Between a small quadcopter's camera and the upright plate on each side of it sits one of these pieces, which must let the pilot tilt the camera by hand and then hold the angle. The camera's flat side has an M2 thread 3 mm deep on the tilt axis, the plate's inner face is 1.25 mm from it, and the plate is 1.5 mm thick with an oval window of 7.8 by 5.6 mm centred on the same axis. In a hard landing the camera pulls with about 0.7 N mm on each side, motor vibration should be damped, and the yearly need is 800.

Friction and damping from one piece point to silicone, pressed in a mould that parts at the flange's flat side.

The flange fills the gap between camera and plate. It is 1.45 mm thick for a gap of 1.25 mm, so it is always squeezed by 0.2 mm and rubs on the camera's side. At 12 by 10 mm it laps the window by about 2 mm all round and can't be pulled through.

The boss is 8.1 by 5.9 mm, 0.3 mm over the window each way, so it stays in by itself, and its oval shape keeps it from turning with the camera. A 2 mm bore takes an M2 screw. The head sits in a recess 3.9 mm across and 0.9 mm deep, and a screw 4 mm long then enters the camera by about 2.2 mm of its 3. Tightening it adds friction. The holding torque is to be tested.

CAD program (FreeCAD, mm):

```python
"""Camera insert. z points outward from the camera's side."""

import FreeCAD as App
import Part
from FreeCAD import Vector

SIDE_T = 1.5
M2 = 2
SIDE_Y = 9
WINDOW_L, WINDOW_H = 7.8, 5.6
CAMERA_W = 14
FLANGE_L, FLANGE_H = 12, 10
FLANGE_T = SIDE_Y - SIDE_T / 2 - CAMERA_W / 2
INSERT_BORE_D, INSERT_BORE_H = 3.9, 0.9
INSERT_GRIP, FLANGE_SQUEEZE = 0.3, 0.2  # the silicone is larger than its window and thicker than its gap


def slot(length, height, z):
    """Slot face centred on the z axis, with its overall length along x."""
    r = height / 2
    x = length / 2 - r
    edges = [
        Part.LineSegment(Vector(-x, -r, z), Vector(x, -r, z)).toShape(),
        Part.Arc(Vector(x, -r, z), Vector(x + r, 0, z), Vector(x, r, z)).toShape(),
        Part.LineSegment(Vector(x, r, z), Vector(-x, r, z)).toShape(),
        Part.Arc(Vector(-x, r, z), Vector(-x - r, 0, z), Vector(-x, -r, z)).toShape(),
    ]
    return Part.Face(Part.Wire(edges))


flange = slot(FLANGE_L, FLANGE_H, -FLANGE_SQUEEZE).extrude(Vector(0, 0, FLANGE_T + FLANGE_SQUEEZE))
plug = slot(WINDOW_L + INSERT_GRIP, WINDOW_H + INSERT_GRIP, FLANGE_T).extrude(Vector(0, 0, SIDE_T))
body = flange.fuse(plug).removeSplitter()

top = FLANGE_T + SIDE_T
hole = Part.makeCylinder(M2 / 2, top + FLANGE_SQUEEZE + 2, Vector(0, 0, -FLANGE_SQUEEZE - 1))
bore = Part.makeCylinder(INSERT_BORE_D / 2, INSERT_BORE_H + 1, Vector(0, 0, top - INSERT_BORE_H))

result = body.cut(hole).cut(bore)
Part.show(result)
```
